Design the shaft that turns a stone feeder's disc. Heights count from the disc's underside.

- Disc: 130 mm across, 3 mm thick at its middle, with an 8 mm bore. A 3 mm pin, 11 mm from the axis, drives it through a 3.1 mm hole. It lifts off upward once an M5 hand nut, 11.5 mm long, is undone.
- Two ball bearings, 8 x 16 x 5 mm, lie together from -4 to -14 mm. They are pressed on.
- The housing leaves a recess 32 mm across above them, its floor at -4 mm.
- Gear wheel: 8 mm bore, from -14 to -29 mm, slid on from below. Its M4 set screw is at -25 mm.
- Torque: up to 2.4 N m, in steps.
- Handled daily, never oiled. 120 a year.

Everything goes on from one end or the other, so the diameters step. The bearing seat is 8.008 mm for a press fit. Below it the shaft is 7.98 mm, so the wheel slides on, and a milled flat takes its set screw. At 8 mm, 2.4 N m gives 16T/πd³ = 24 MPa.

Above the bearings a 30 mm flange carries the disc square. A small collar, 0.5 mm high, touches only the inner ring and keeps the flange off the housing. The drive pin is pressed into a reamed hole in the flange, where it sees 2.4 / 0.011 = 220 N.

The spigot that centres the disc ends 0.6 mm below its upper face, so the hand nut clamps the disc and not the spigot.

Stainless 303 turns well and needs no oil against rust.

The model, in OpenSCAD:

```openscad
// Spindle. z = 0 is the top of the disc's rim, 4 mm above the disc's underside: the brief's heights are z + 4.

$fn = 96;
eps = 0.01;

// on the diameter: bearings' seats, and shafts in hubs
PRESS = 0.008;
SLIP = 0.02;
FLAT = 0.5;
DISC_T = 4;
DRIVE_PIN_R = 11;
PIN_HOLES = [2.98, 3.1];
BEARING_688 = [8, 16, 5];
SPINDLE_SEAT = -8;

SEAT_END = SPINDLE_SEAT - 2 * BEARING_688[2];
SPINDLE_END = -33;
SPINDLE_TOP = 10;
RELIEF = [3.8, -1.6, 2];  // diameter, z, width
SPINDLE = [
    [0, SPINDLE_END], [3.5, SPINDLE_END],
    [4 - SLIP / 2, SPINDLE_END + 0.5], [4 - SLIP / 2, SEAT_END],
    [4 + PRESS / 2, SEAT_END + 0.5], [4 + PRESS / 2, SPINDLE_SEAT],
    [5.2, SPINDLE_SEAT], [5.2, SPINDLE_SEAT + 0.5],
    [15, SPINDLE_SEAT + 0.5], [15, -DISC_T],
    [3.98, -DISC_T], [3.98, -2], [3.6, -1.6],
    [RELIEF[0] / 2, RELIEF[1]], [RELIEF[0] / 2, RELIEF[1] + RELIEF[2]],
    [2.5, RELIEF[1] + RELIEF[2]], [2.5, SPINDLE_TOP - 0.6],
    [1.9, SPINDLE_TOP], [0, SPINDLE_TOP]
];
WHEEL_SET_Z = -29;

// Revolves corner points [radius, z] about z.
module turned(profile) {
    rotate_extrude() polygon(profile);
}

difference() {
    turned(SPINDLE);

    // flat for the wheel's set screw
    translate([4 - FLAT, -4, WHEEL_SET_Z - 3])
        cube([2 + FLAT, 8, 6]);

    // drive pin's hole, through the disc
    translate([DRIVE_PIN_R, 0, -DISC_T - 4])
        cylinder(d = PIN_HOLES[0], h = 4 + eps);
}
```
